The open housing of a pad drive in a window cleaning robot. Origin: the pad's axis on the shell's floor.

- Output shaft on the axis: flanged bush 12 mm across, 8 mm long, flange 16 x 2 mm with its underside at z = 5.
- Gear pins, 3 mm: (8.4, -20.3) and (26.1, -16), feet at z = 4.5.
- Gear tip radii: 18.1 mm on the axis, 14.8 and 11.7 mm on the pins, between z = 10.5 and 22.
- Motor: face on y = 0, shaft at x = 40, z = 14.5, toward -y; boss 10 x 2 mm; M2.5 threads at x = 32 and 48.
- Worm bearing 7 x 3 mm, y = -25 to -28; thrust 17 N both ways.
- Shell: 16.3 mm hole on the axis; screws from below at (±16.3, 16.3) and (-13.2, -18.9).
- Foam gasket round that hole, glued under the case: 17 mm inside, 28 mm outside, 1.5 mm thick, pressed to 1 mm.
- Lid at z = 22.5, screwed there and at (54.5, -23).
- Tank beyond y = -31, outside radius 40.8 mm.
- Pad torque 2.4 N m, push 34 N, pull 70 N when the cleaning ring is taken off.
- 100,000 a year.

The gear centres decide how this drive runs, so the case is stiff glass-filled polyamide with 2 mm walls, and the seats for bush and pins are reamed after moulding, in one jig. They are 0.05 and 0.03 mm tight.

The bush goes in from above, into a 16 mm boss. Its flange lands on that boss, so a pull on the pad can't draw it out. The same boss reaches down into the shell's hole and centres the drive.

Walls have 0.6 degrees of draft. On such a wall the motor would tilt, and its worm would be 0.26 mm off after 25 mm. So it gets a square face, 22 mm wide. Two notches in the opposite wall let a screwdriver through to its screws.

The bearing's seat is open at the top, so that motor, worm and bearing are lowered in together. Lips on both sides of the outer ring take the thrust.

Four pillars take the lid's screws from above; three of them also take the shell's from below.

The part in build123d (millimetres):

```python
"""Gear case. stock is what the mould leaves in the seats of bush and pins for drill and reamer.
Heights are measured from the window's glass: the floor of the shell, here called the chassis, is at z = 19.5."""

import math
from build123d import *

BOTTOM_Z = 17
WALL = 2.5
DRAFT = 1
FLOOR_Z = BOTTOM_Z + WALL
PILOT = 2.3
BOSS_D = 6.2
FIRST_MODULE = 0.7
MODULE = 0.8
SHIFT = 0.35
PINION_TEETH, MIDDLE_TEETH, OUTPUT_TEETH = 11, 41, 44
WORM_MODULE = 0.8
WHEEL_TEETH = 27
WORM_PITCH_D = 6
WORM_START = 3
WORM_L = 18
WORM_NECK_L = 4
BEARING = (3, 7, 3)
BEARING_PLAY, BEARING_LIP, BEARING_WALL, BEARING_RELIEF_D = 0.05, 1.4, 1.8, 5.4
MOTOR_X, MOTOR_Y, MOTOR_Z, MESH_FROM_MOTOR = 40, 0, 34, 16
MOTOR_PAD_W = 22
MOTOR_PAD_H = 0.3
MOTOR_PILOT_D = 10.1
MOTOR_HOLE = 2.7
DRIVER_NOTCH_W = 5.2
CASE_Z, CASE_TOP_Z, CASE_WALL, CASE_DRAFT, GEAR_ROOM, CASE_SIDE_X, CASE_FRONT_Y = 20.5, 42, 2, 0.6, 1, 53, -30.5
PILLARS = [(-16.3, 16.3), (16.3, 16.3), (-13.2, -18.9), (54.5, -23)]  # the first three are screwed to the chassis
PILLAR_WEB_Z = 30.5
MIDDLE_Z = 30
WORM_WHEEL_W = 5
PIN_Z = 24
SHAFT_CHAMFER = 0.4
LOWER_BUSH = (8, 12, 8, 16)
BUSH_FLANGE_T = 2
CASE_SPIGOT_Z, CASE_SPIGOT_D = 18.5, 16  # the lower bush's boss, which pilots the case in the chassis
LOWER_SEAT_D = 11.95
PIN_SEAT_D = 2.97
DRILL_POINT = 0.8
DRIVE_SCREWS = [-8, 8]  # threads in the front from the middle, along x; none if it is clamped


def tan(degrees):
    return math.tan(math.radians(degrees))


def polar(radius, degrees):
    return radius * math.cos(math.radians(degrees)), radius * math.sin(math.radians(degrees))


HELIX = math.degrees(math.asin(WORM_MODULE / WORM_PITCH_D))
WHEEL_MODULE = WORM_MODULE / math.cos(math.radians(HELIX))
WHEEL_PITCH_R = WHEEL_MODULE * WHEEL_TEETH / 2
WORM_WHEEL_Z = MOTOR_Z - WORM_WHEEL_W / 2
WORM_WHEEL_AT = Vector(MOTOR_X - WORM_PITCH_D / 2 - WHEEL_PITCH_R, MOTOR_Y - MESH_FROM_MOTOR)
LAST_CENTRES, FIRST_CENTRES = MODULE * (PINION_TEETH + OUTPUT_TEETH) / 2, FIRST_MODULE * (PINION_TEETH + MIDDLE_TEETH) / 2
OUTPUT_TIP_R, MIDDLE_TIP_R = MODULE * (OUTPUT_TEETH / 2 + 1 - SHIFT), FIRST_MODULE * (MIDDLE_TEETH / 2 + 1 - SHIFT)
LOWER_FLANGE_Z = CASE_SPIGOT_Z + LOWER_BUSH[2] - BUSH_FLANGE_T
BEARING_FROM_MOTOR = WORM_START + WORM_L + WORM_NECK_L
BEARING_SPAN = (MOTOR_Y - BEARING_FROM_MOTOR + BEARING_PLAY, MOTOR_Y - BEARING_FROM_MOTOR - BEARING[2] - BEARING_PLAY)
BEARING_BLOCK_Z = MOTOR_Z + BEARING[1] / 2 + 0.5
CASE_BACK_Y = MOTOR_Y - MOTOR_PAD_H
MOTOR_WALL_T = MOTOR_PAD_H + CASE_WALL + (CASE_TOP_Z - MOTOR_Z) * tan(CASE_DRAFT)


def bearing(way):
    return math.degrees(math.atan2(way.Y, way.X))


MIDDLE_BEARING = bearing(WORM_WHEEL_AT) - math.degrees(math.acos(
    (LAST_CENTRES**2 + WORM_WHEEL_AT.length**2 - FIRST_CENTRES**2) / (2 * LAST_CENTRES * WORM_WHEEL_AT.length)))
MIDDLE_AT = Vector(polar(LAST_CENTRES, MIDDLE_BEARING))
MOTOR_PLACE = Location((MOTOR_X, MOTOR_Y, MOTOR_Z), (90, 0, 0))


class Post(BasePartObject):
    """A round boss, hole or core pin from z0 to z1. It is d across at z1, and wider toward z0 by the draft."""

    def __init__(self, d, z0, z1, draft=0.0, mode=Mode.ADD):
        high, plane = abs(z1 - z0), Plane((0, 0, z0), x_dir=(1, 0, 0), z_dir=(0, 0, z1 - z0))
        solid = Solid.make_cone(d / 2 + high * tan(draft), d / 2, high, plane) if draft else Solid.make_cylinder(d / 2, high, plane)
        super().__init__(solid, mode=mode)


def level(z):
    return Plane.XY.offset(z)


def case_plan(inset, z):
    """The gear case's outline: round the output and middle gears, and a box round the worm and its wheel."""
    margin = GEAR_ROOM + CASE_WALL
    with BuildSketch(level(z)) as plan:
        with Locations(Rot(0, 0, -45)):
            Circle(OUTPUT_TIP_R + margin)
        with Locations(MIDDLE_AT):
            Circle(MIDDLE_TIP_R + margin)
        Polygon((0, CASE_BACK_Y), (0, CASE_FRONT_Y), (CASE_SIDE_X, CASE_FRONT_Y), (CASE_SIDE_X, CASE_BACK_Y), align=None)
        fillet(plan.vertices(), CASE_WALL + 0.6)
        if inset:
            offset(amount=-inset)
    return plan.sketch


def notch(x, d, span, lean=0):
    """A notch from the case's rim down to a round bottom at the worm's height, between two values of y; lean drafts its ends."""
    with BuildPart() as slot:
        with BuildSketch(Plane.XZ.offset(-span[0])):
            with Locations((x, MOTOR_Z)):
                Circle(d / 2)
                Trapezoid(d, CASE_TOP_Z - MOTOR_Z, 90 + CASE_DRAFT, align=(Align.CENTER, Align.MIN))
        extrude(amount=span[0] - span[1])
        if lean:
            draft(slot.faces().filter_by(Axis.Y), level(MOTOR_Z), -lean)
    return slot.part


def wall_notches():
    """For the motor's boss, and for the driver that reaches the motor's two screws."""
    return [notch(MOTOR_X, MOTOR_PILOT_D, (MOTOR_Y, CASE_BACK_Y - CASE_WALL - 0.5)),
            *[notch(MOTOR_X + x, DRIVER_NOTCH_W, (CASE_FRONT_Y + CASE_WALL + 0.5, CASE_FRONT_Y)) for x in DRIVE_SCREWS]]


def bearing_core():
    """The hollow under the bearing's seat."""
    with BuildPart() as core:
        with BuildSketch(Plane((MOTOR_X, sum(BEARING_SPAN) / 2 - 0.2, CASE_Z))):
            RectangleRounded(BEARING[1], BEARING[2] - 0.4, 0.8)
        extrude(amount=MOTOR_Z - BEARING[1] / 2 - CASE_WALL - CASE_Z, taper=DRAFT)
    return core.part


def bearing_block():
    """The seat of the worm's outer bearing. It holds the outer ring both ways, so that the worm's thrust doesn't reach the motor."""
    back_y, floor_z = BEARING_SPAN[0] + BEARING_LIP, CASE_Z + CASE_WALL
    with BuildPart() as block:
        with BuildSketch(level(floor_z)):
            with Locations((MOTOR_X, back_y + 0.15)):
                Rectangle(BEARING[1] + 2 * BEARING_WALL + 0.3, back_y - CASE_FRONT_Y - 1, align=(Align.CENTER, Align.MAX))
            with Locations(WORM_WHEEL_AT):
                Circle(WHEEL_PITCH_R + WHEEL_MODULE + 0.7, mode=Mode.SUBTRACT)
        extrude(amount=BEARING_BLOCK_Z - floor_z, taper=CASE_DRAFT)
    return block.part


stock = 0

floor_z = CASE_Z + CASE_WALL
with BuildPart() as case:
    extrude(case_plan(0, CASE_TOP_Z), CASE_Z - CASE_TOP_Z, taper=CASE_DRAFT)
    with Locations(*PILLARS):
        Post(BOSS_D - 0.2, CASE_TOP_Z, FLOOR_Z, CASE_DRAFT)
        Post(PILOT - 0.1, CASE_TOP_Z, PILLAR_WEB_Z + 1, CASE_DRAFT, Mode.SUBTRACT)
        Post(PILOT - 0.1, FLOOR_Z, PILLAR_WEB_Z - 1, CASE_DRAFT, Mode.SUBTRACT)
    with Locations((MOTOR_X, MOTOR_Y, CASE_Z)):  # square face that the motor is screwed to
        Box(MOTOR_PAD_W, CASE_WALL, CASE_TOP_Z - CASE_Z, align=(Align.CENTER, Align.MAX, Align.MIN))
    extrude(case_plan(CASE_WALL, CASE_TOP_Z), floor_z - CASE_TOP_Z, taper=CASE_DRAFT, mode=Mode.SUBTRACT)
    with Locations(*[MOTOR_PLACE * Pos(x, 0) for x in DRIVE_SCREWS]):
        Post(MOTOR_HOLE, 0, MOTOR_WALL_T + 1, mode=Mode.SUBTRACT)
    add(wall_notches(), mode=Mode.SUBTRACT)
    add(bearing_block())
    add(notch(MOTOR_X, BEARING[1], BEARING_SPAN), mode=Mode.SUBTRACT)
    add(notch(MOTOR_X, BEARING_RELIEF_D, (BEARING_SPAN[0] + 2 * BEARING_LIP, BEARING_SPAN[1] - 0.7), CASE_DRAFT), mode=Mode.SUBTRACT)
    add(bearing_core(), mode=Mode.SUBTRACT)
    # The lower bush goes in from above, and its flange takes the pull on the pad
    Post(CASE_SPIGOT_D, CASE_Z, CASE_SPIGOT_Z, DRAFT)
    Post(CASE_SPIGOT_D, floor_z, LOWER_FLANGE_Z, DRAFT)
    Post(LOWER_SEAT_D - stock, CASE_SPIGOT_Z, LOWER_FLANGE_Z, mode=Mode.SUBTRACT)
    Post(LOWER_BUSH[1] - 0.2, LOWER_FLANGE_Z, LOWER_FLANGE_Z - 0.5, 45, Mode.SUBTRACT)
    chamfer(case.faces().sort_by(Axis.Z)[0].outer_wire().edges(), SHAFT_CHAMFER)
    for at, seat_z in ((MIDDLE_AT, MIDDLE_Z), (WORM_WHEEL_AT, WORM_WHEEL_Z)):
        with Locations(at):
            Post(BOSS_D, floor_z, seat_z - 0.05, DRAFT)
            Post(PIN_SEAT_D - stock, seat_z, PIN_Z, mode=Mode.SUBTRACT)
            if not stock:
                Post(0.1, PIN_Z, PIN_Z - DRILL_POINT, 59, Mode.SUBTRACT)

result = case.part
```
